Four of these carry a drone's camera and keep the rotors' vibration, about 77 to 122 turns a second, out of its picture. Each joins two plates, 1.2 mm thick, whose facing sides are 7.6 mm apart and have 6 mm holes in line, in round eyes 11.4 mm across; it must be pushed in by hand without tools or glue. Above the upper plate there are only 2.3 mm to the drone's belly. Together the four hold 0.5 N at full thrust, in tension. The need is 400,000 a year.

With only 0.12 N on each damper, a solid block of rubber would hardly give. So I make a hollow, flattened ball in silicone, 14.4 mm across and 7.6 high, with a wall of 0.8 mm that flexes in every direction.

At each end a 6 mm neck, 1.2 mm long, fills the plate's hole. Beyond it a button, 10.6 mm wide and 1.6 thick, holds the pull and stays 0.7 mm clear of the belly. The button is much wider than the hole, but a 4.4 mm bore runs right through, so it folds small enough to be pushed in.

The same bore lets the mould's core out. The damper is pressed between two halves that part along its axis, then stripped off the ball of the core, which silicone stretches enough to allow. Both ends are alike, so it cannot be fitted upside down. How well it calms the picture has to be tested.

The model, in CadQuery:

```python
"""Damper."""

import cadquery as cq

DAMPER_D = 14.4
DAMPER_H = 7.6
DAMPER_NECK = 6
DAMPER_WALL = 0.8
DAMPER_BORE = DAMPER_NECK - 2 * DAMPER_WALL
PLATE_T = 1.2


def slot_disc(d, h):
    return (
        cq.Workplane("XZ")
        .moveTo(0, -h / 2)
        .lineTo((d - h) / 2, -h / 2)
        .threePointArc((d / 2, 0), ((d - h) / 2, h / 2))
        .lineTo(0, h / 2)
        .close()
        .revolve(360, (0, 0, 0), (0, 1, 0))
    )


def damper_hollow():
    bore = cq.Workplane("XY").circle(DAMPER_BORE / 2).extrude(DAMPER_H, both=True)
    return slot_disc(DAMPER_D - 2 * DAMPER_WALL, DAMPER_H - 2 * DAMPER_WALL).union(bore)


neck = (
    cq.Workplane("XY")
    .circle(DAMPER_NECK / 2)
    .extrude(DAMPER_H / 2 + PLATE_T, both=True)
)

flange = (
    cq.Workplane("XY")
    .workplane(offset=DAMPER_H / 2 + PLATE_T)
    .circle(10.6 / 2)
    .extrude(1.6)
    .edges("%CIRCLE")
    .fillet(0.6)
)

damper = (
    slot_disc(DAMPER_D, DAMPER_H)
    .union(neck)
    .union(flange)
    .union(flange.mirror("XY"))
    .cut(damper_hollow())
)

result = damper
```
